At both ends of a tile cutter's two slide rails the carriage needs a soft stop. It weighs about 1 kg and may arrive at 1 m/s.

The rails are 16 mm ground and chromed shafts, lightly oiled. Behind the stop is a flat bracket face, 24 mm wide at the rail, with a 17.2 mm socket mouth round the rail; the carriage arrives with a flat rubber ring, 33 mm across. Metal backs that ring only outside 28 mm; from there in to 23.5 mm it has a rubber collar that plugs the carriage's bore, and within that it is a lip 2.8 mm thick over a hollow. Measured from the bracket's face, the carriage has to come to rest between 18 and 22 mm. Further out, the wheel doesn't leave the tile; closer in, it hits the fence.

One more job: the rails sit loose in their brackets with 0.5 mm of end play, and the stops should keep them from sliding about. Four per machine, 80,000 a year.

A rubber sleeve pushed over the rail does both jobs without a fastener. Its length sets the stopping point. At 21 mm the carriage rests inside the window, and 3 mm of squeeze remain before the wheel would reach the fence.

The bore is 15.6 mm on a 16 mm rail. The sleeve therefore grips the shaft, and with one at each end against the brackets the rail cannot wander lengthwise.

The outside is 33 mm, the width of the carriage's ring, so the wall is 8.7 mm and its outer 2.5 mm stand against metal. At 25 mm, about the width of the bracket's face, it would be too narrow for the carriage: the metal behind the ring starts at 28 mm, so the sleeve would miss it by 1.5 mm all round and push the thin lip into the hollow, and the carriage would run on further than the squeeze alone allows. Two grooves 0.5 mm deep divide the outside into three rings. NBR is chosen because the rails are oiled, and at 80 Shore A, about 9 MPa, because of the squeeze. The carriage brings 0.5 J, so 0.25 J to each of the two sleeves it meets. The push comes in outside 28 mm and leaves inside 24 mm, where the bracket's face ends, so it has to cross the wall in shear. Lengthwise, counting only the rubber in front of the bracket's face, 220 mm², a sleeve has 9 x 220 / 21 = 94 N/mm. Across the wall, with a shear modulus of 3 MPa and 5 mm between the middles of the two contacts, it has 3 x π x 26 x 21 / 5 = 1030 N/mm. The carriage's ring, 240 mm² and 2.5 mm thick over the metal, adds its own give: 3.6 x 240 / 2.5 = 346 N/mm, if it is as soft as 60 Shore A. One behind the other these make 69 N/mm and give 2.7 mm, inside the 3 mm. With the sleeve at 60 Shore A, about 3.6 MPa, it would be 4.0 mm by the same sum. It is moulded round a mandrel and parted along its length, with the end edges rounded.

The part in CadQuery (millimetres):

```python
"""Buffer."""

import cadquery as cq

# As wide as the carriage's rings, which have metal behind them only outside 28 mm
BUFFER_D, BUFFER_L, BUFFER_RINGS, BUFFER_BORE = 33, 21, 3, 15.6  # they grip the rails, and so hold them lengthwise between the posts

grooves = (
    cq.Workplane("XZ")
    .pushPoints([(BUFFER_D / 2 + 0.4, k * BUFFER_L / BUFFER_RINGS) for k in range(1, BUFFER_RINGS)])
    .circle(0.9)
    .revolve(360, (0, 0, 0), (0, 1, 0))
)

buffer = (
    cq.Workplane("XY")
    .circle(BUFFER_D / 2)
    .extrude(BUFFER_L)
    .edges("%CIRCLE")
    .fillet(0.6)
    .cut(grooves)
    .faces(">Z")
    .workplane()
    .hole(BUFFER_BORE)
)

result = buffer
```
